- The pivot bearing inside the root of a folding drone blade.
- The blade's glass-filled nylon is moulded round it. The root is 15 mm thick and 44 mm wide, rounded about the pivot.
- It turns on a fixed steel bush, 11.95 mm in diameter, when the blade is folded by hand.
- A disc spring presses on its top with 400 N; a PTFE washer lies below.
- In flight the blade pulls outward with 4.5 kN, and must not creep up or down on the pivot.
- Dust, rain and pesticide reach the bearing.
- 1,600 a year.

Nylon alone would wear and creep on the bush, so a metal eye spreads the load. It is turned from 6061-T6 and hard-anodised, which gives a light part a wearing surface. The bore is 12.1 mm, for 0.15 mm of play on the bush.

The boss is 16 mm across and exactly as high as the root, 15 mm, so the spring presses on metal and not on nylon, while the washer lies under both. On the bush the pull makes only 4,500 / (12 × 15) = 25 MPa.

A flange at mid-height, 38 × 4 mm, locks the eye against moving up or down. Its rim also bears on the nylon: together with the boss it offers 328 mm², so the mean pressure is 14 MPa. It leaves 3 mm of nylon outside the rim and 5.5 mm above and below.

The rim is bevelled 0.6 mm and the flange blends into the boss with a 1 mm radius, to spare the nylon sharp corners.

A straight knurl on the rim keeps the eye from turning in the blade. When the blade is folded, the spring alone drags on the boss with up to 0.2 × 400 × 8 = 640 N mm, at a friction of 0.2. A smooth rim would leave only the nylon's grip against that; if it slipped, the nylon would wear after all. The knurl has 120 grooves of 1 mm pitch and measures 38 mm across its crests, which stay 0.2 mm wide so as not to cut the nylon. It is 0.4 mm deep and runs out within the bevel.

The model, in build123d:

```python
"""Blade eye."""

import math
from functools import cache
from build123d import *

ROOT_T = 15
EYE_D = 16
EYE_FLANGE, EYE_EDGE, EYE_BLEND = (38, 4), 0.6, 1  # the eye's flange lies in the middle of the root, bevelled at its rim and blended into its boss
EYE_KNURL = (120, 0.4)  # grooves in the rim, of 1 mm pitch, and their depth, which is less than the bevel
BUSH_D = 12
BUSH_PLAY = 0.1
sin, cos, tan = (lambda a, f=f: f(math.radians(a)) for f in (math.sin, math.cos, math.tan))


def outline(points, inset=0.0, corner=0.0, plane=Plane.XY):
    """A polygon on a plane, with its sides moved in and its corners rounded."""
    if sum(a[0] * b[1] - b[0] * a[1] for a, b in zip(points, [*points[1:], points[0]])) < 0:
        points = points[::-1]
    with BuildSketch(plane) as sketch:
        Polygon(*points, align=None)
        if inset:
            offset(amount=-inset, kind=Kind.INTERSECTION)
        if corner:
            fillet(sketch.vertices(), corner)
    return sketch.sketch


def turned(profile):
    """The solid of revolution about z of a profile of (radius, z) points."""
    with BuildPart() as part:
        revolve(outline(profile, plane=Plane.XZ), Axis.Z)
    return part.part


def corners(solid, hollow, angle):
    """The edges where two faces meet in an inside or an outside corner of at least this angle."""
    def is_corner(edge):
        at = edge @ 0.5
        normals = [face.normal_at(at) for face, edges in faces if edge in edges]
        return len(normals) == 2 and normals[0].dot(normals[1]) < cos(angle) and solid.is_inside(at + (normals[0] - normals[1]).normalized() * 0.2) == hollow
    faces = [(face, set(face.edges())) for face in solid.faces()]
    return solid.edges().filter_by(is_corner)


def eye_profile(hole):
    r, z, (rim, half) = EYE_D / 2, ROOT_T / 2, (size / 2 for size in EYE_FLANGE)
    upper = [(rim, half - EYE_EDGE), (rim - EYE_EDGE, half), (r, half), (r, z), (hole / 2, z)]
    return [*((x, -h) for x, h in reversed(upper)), *upper]


def eye(hole):
    with BuildPart() as part:
        add(turned(eye_profile(hole)))
        fillet(corners(part.part, True, 60), EYE_BLEND)
        (rim, thick), (grooves, deep) = EYE_FLANGE, EYE_KNURL
        with BuildSketch(Plane.XY.offset(-thick)):
            with PolarLocations(rim / 2, grooves, start_angle=180 / grooves):
                Rectangle(deep * math.sqrt(2), deep * math.sqrt(2), rotation=45)  # half of each square cuts a groove of 90 degrees
        extrude(amount=2 * thick, mode=Mode.SUBTRACT)
    return part.part


@cache
def make_blade_eye():
    """It turns on the bush. The nylon closes round its flange, whose knurled rim shares the blade's pull with the boss and keeps the eye from turning in the blade."""
    return eye(BUSH_D + BUSH_PLAY)


result = make_blade_eye()
```
